Datum: the knee axis in the thigh's middle plane, right leg; sizes below and behind it.

- Job: link from an exoskeleton's knee to its shank, whose plane lies 42 mm further inboard.
- Knee cheeks: two plates, inner faces 32 apart, lower ends 85 below, with M8 screws from both sides at ±14 fore and aft, 50 and 72 below, and 6 mm dowels at 44 and 77 below.
- Thigh's end: turns inside 27 radius; its stop pad meets the crank 27 ahead, 37 to 49 below.
- Shank: socket 32.1 wide, its side walls from 146 below, open backward, front wall 16 ahead, floor 244 below. M8 screws 5.5 behind, at 157, 175, 211 and 229 below, from outboard only the upper two; it must also fit 18 lower.
- Knee cylinder: eye 12 wide on an 8 mm pin, 50 behind and 50 below; 7.9 kN.
- Side bending: 570 Nm.
- 2 a year.

An inward step, a tongue at each end and a lever for the cylinder make a shape that is simplest to mill in one piece from 7075. Bolting it from parts would put a joint where the leg bends most.

Both tongues are 32 mm thick, and the step between them has rounded corners of R10. The lower tongue is 43 mm deep, to fit the socket. Across a screw hole, 570 Nm on 35 × 32² / 6 = 5,970 mm³ gives 95 MPa.

It starts 35 mm under the axis, clear of the thigh's end, and its flat front meets the stop pad. The lever's two ears, 9.5 mm each beside a 13 mm slot, take 7.9 kN with 52 MPa on the pin. Five M8 threads run right through at 18 mm spacing. The shank uses four. One row lower it has only three, as its lowest holes then lie 247 below, 10 under the crank's end. Over the 54 mm between the outermost of the three, 570 Nm pull one screw with 10.6 kN, and an M8 of class 10.9 bears 30 kN.

The part in CadQuery (millimetres):

```python
"""Knee crank right."""

import math
import cadquery as cq

CRANK = 42  # the shank plane lies so far inside the thigh plane
DOWEL_TIGHT = 5.98
FORK = 32
CHEEK_END = -85
HALF, TENON_TOP = 27, -35  # half the depth of thigh and shank; where a link starts under its axis
CHEEK_SCREWS = [(y, z) for y in (-14, 14) for z in (-50, -72)]
CHEEK_DOWELS = [(0, -44), (0, -77)]
SLOT = 13
EAR_R = 12
PIN_HOLE = 8.02
KNEE_ROD_PIN = (50, -50)
SHANK_WEB = -16
CRANK_END, CRANK_BEND = -237, -87
LAP_Y = 5.5
LAP_ROWS = [-157 - 18 * k for k in range(5)]


def outline(plane, *corners):
    """A closed wire along the tangents to circles (u, v, r), given anticlockwise; r is negative at a hollow corner, and left out at a sharp one."""
    circles = [(*c, 0)[:3] for c in corners]
    following = circles[1:] + circles[:1]
    ways = [
        math.atan2(vb - va, ub - ua) + math.asin((ra - rb) / math.hypot(ub - ua, vb - va))
        for (ua, va, ra), (ub, vb, rb) in zip(circles, following)
    ]

    def touch(circle, way):
        u, v, r = circle
        return u + r * math.sin(way), v - r * math.cos(way)

    wire = cq.Workplane(plane).moveTo(*touch(circles[0], ways[-1]))
    for k, (a, b) in enumerate(zip(circles, following)):
        r = a[2]
        if r:
            turn = math.copysign((math.copysign(1, r) * (ways[k] - ways[k - 1])) % math.tau, r)
            wire = wire.threePointArc(touch(a, ways[k - 1] + turn / 2), touch(a, ways[k]))
        if k < len(circles) - 1:
            wire = wire.lineTo(*touch(b, ways[k]))
    return wire.close()


w, bend = FORK / 2, CRANK_BEND

front = outline(
    "XZ",
    (-w, TENON_TOP),
    (-w - 10, bend, -10),
    (10 - w - CRANK, bend - CRANK - 8, 10),
    (-w - CRANK, CRANK_END),
    (w - CRANK, CRANK_END),
    (w - CRANK + 10, bend - CRANK - 16, -10),
    (w - 10, bend - 8, 10),
    (w, TENON_TOP),
).extrude(80, both=True)

profile = outline(
    "YZ",
    (-HALF, TENON_TOP),
    (20 - HALF, CHEEK_END, 20),
    (SHANK_WEB - 20, -118, -20),
    (SHANK_WEB, CRANK_END),
    (HALF, CRANK_END),
    (HALF + 10, -80, -10),
    (*KNEE_ROD_PIN, EAR_R),
    (HALF, TENON_TOP),
).extrude(80, both=True)

slot = (
    cq.Workplane("XY")
    .box(SLOT, 115 - KNEE_ROD_PIN[0], 100, centered=(True, False, False))
    .translate((0, KNEE_ROD_PIN[0] - 15, -100))
)

tenon_side = cq.Workplane("YZ", origin=(w, 0, 0))
lap_side = cq.Workplane("YZ", origin=(w - CRANK, 0, 0))

crank = (
    front.intersect(profile)
    .cut(slot)
    .copyWorkplane(tenon_side)
    .pushPoints(CHEEK_SCREWS)
    .hole(8, FORK)  # M8
    .copyWorkplane(tenon_side)
    .pushPoints(CHEEK_DOWELS)
    .hole(DOWEL_TIGHT, FORK)
    .copyWorkplane(tenon_side)
    .pushPoints([KNEE_ROD_PIN])
    .hole(PIN_HOLE, FORK)
    .copyWorkplane(lap_side)
    .pushPoints([(LAP_Y, z) for z in LAP_ROWS])
    .hole(8, FORK)  # M8
)

result = crank.mirror("YZ")
```
